We need the piece by which a small bucket hangs from its hoist. It sits on the crown of the bail, an arched steel bar 8 mm thick and 13 mm deep, whose top is curved to a 450 mm radius. Use the highest point of that arch as your datum.

The hoist hook has a 12 mm round section and must go in and out freely. The pull is 200 N, straight up. The bail's legs take 100 N each, 97 mm to either side of the middle, so the crown bends; anything that you can do to ease that helps. The eye must not slide along the crown or tip. The bucket's carrying case leaves 65 mm above the datum. Expect knocks, rain and rough handling. The bail cannot be threaded through a closed ring, as its legs are wider than the crown. 60 a year.

Gripping the crown in two places eases its bending. With collars 23 mm either side of the middle, the moment is 100 N x 74 mm = 7.4 Nm; a single central ring would make it 9.7 Nm.

The eye is cast steel, because it blends from rectangular collars into a nearly round bar. Its collars are cast as open forks, closed hot round the crown, then welded shut underneath and to the crown. This gets them past the wide legs, and stops sliding and tipping. Each collar is 13 mm long with 2.5 mm side walls.

From the collars, a 6.5 mm bar rises at 45 degrees to a rounded apex, 30 mm above the crown. The slopes centre the hook. A 12 mm hook rests on both of them with about 10 mm free below it.

The model, in FreeCAD:

```python
"""Lifting eye. Cast with two forks, which are closed hot round the crown, welded shut under it and welded to it.

The crown runs along y; its highest point, the datum, lies at z = 303.
"""

import math

import FreeCAD as App
import Part
from FreeCAD import Vector

CROWN_Z, CROWN_R, CROWN_H, CROWN_T = 303, 450, 13, 8
COLLAR_Y, COLLAR_L, COLLAR_WALL, COLLAR_Z, COLLAR_EDGE = 23, 13, 2.5, (286.5, 305), 2.5
EYE_BAR, EYE_APEX, EYE_SPREAD, EYE_R = 6.5, 332.5, 20, 7

low, top = COLLAR_Z
wide, root = CROWN_T + 2 * COLLAR_WALL, (EYE_SPREAD, EYE_APEX - EYE_SPREAD)


def rounded_rect(origin, normal, width, length, radius):
    x, y = width / 2 - radius, length / 2 - radius
    arcs = [
        Part.makeCircle(radius, Vector(cx, cy, 0), Vector(0, 0, 1), start, start + 90)
        for cx, cy, start in ((x, -y, 270), (x, y, 0), (-x, y, 90), (-x, -y, 180))
    ]
    edges = []
    for i, arc in enumerate(arcs):
        edges.append(Part.makeLine(arcs[i - 1].lastVertex().Point, arc.firstVertex().Point))
        edges.append(arc)
    wire = Part.Wire(edges)
    wire.Placement = App.Placement(Vector(*origin), App.Rotation(Vector(0, 0, 1), Vector(*normal)))
    return wire


seat = rounded_rect((0, COLLAR_Y, top), (0, 0, 1), wide, COLLAR_L, COLLAR_EDGE)
neck = rounded_rect((0, COLLAR_Y - 0.5, top + 4), (0, -0.4, 1), EYE_BAR + 2.5, EYE_BAR + 3, 3)
bar = rounded_rect((0, *root), (0, -1, 1), EYE_BAR, EYE_BAR, 3)

collar = Part.makeBox(wide, COLLAR_L, top - low, Vector(-wide / 2, COLLAR_Y - COLLAR_L / 2, low))
upright = [e for e in collar.Edges if abs(e.CenterOfMass.z - (low + top) / 2) < 0.01]
collar = collar.makeFillet(COLLAR_EDGE, upright)
bottom = [e for e in collar.Edges if abs(e.CenterOfMass.z - low) < 0.01]
collar = collar.makeFillet(COLLAR_EDGE - 0.5, bottom)

shoulder = Part.makeLoft([seat, neck, bar], True, False, False, 8)
fork = collar.fuse(shoulder)

bend = EYE_R * math.sqrt(0.5)
start, end = Vector(0, *root), Vector(0, -root[0], root[1])
bend_start, bend_end = Vector(0, bend, EYE_APEX - bend), Vector(0, -bend, EYE_APEX - bend)
bend_mid = Vector(0, 0, EYE_APEX - EYE_R * (math.sqrt(2) - 1))
path = Part.Wire([
    Part.makeLine(start, bend_start),
    Part.Arc(bend_start, bend_mid, bend_end).toShape(),
    Part.makeLine(bend_end, end),
])
loop = path.makePipeShell([bar], True, False)

crown_start, crown_axis = Vector(-CROWN_T / 2, 0, CROWN_Z - CROWN_R), Vector(1, 0, 0)
crown = Part.makeCylinder(CROWN_R, CROWN_T, crown_start, crown_axis).cut(
    Part.makeCylinder(CROWN_R - CROWN_H, CROWN_T, crown_start, crown_axis)
)

forks = [fork, fork.mirror(Vector(0, 0, 0), Vector(0, 1, 0))]
result = loop.multiFuse(forks).cut(crown).removeSplitter()
Part.show(result)
```
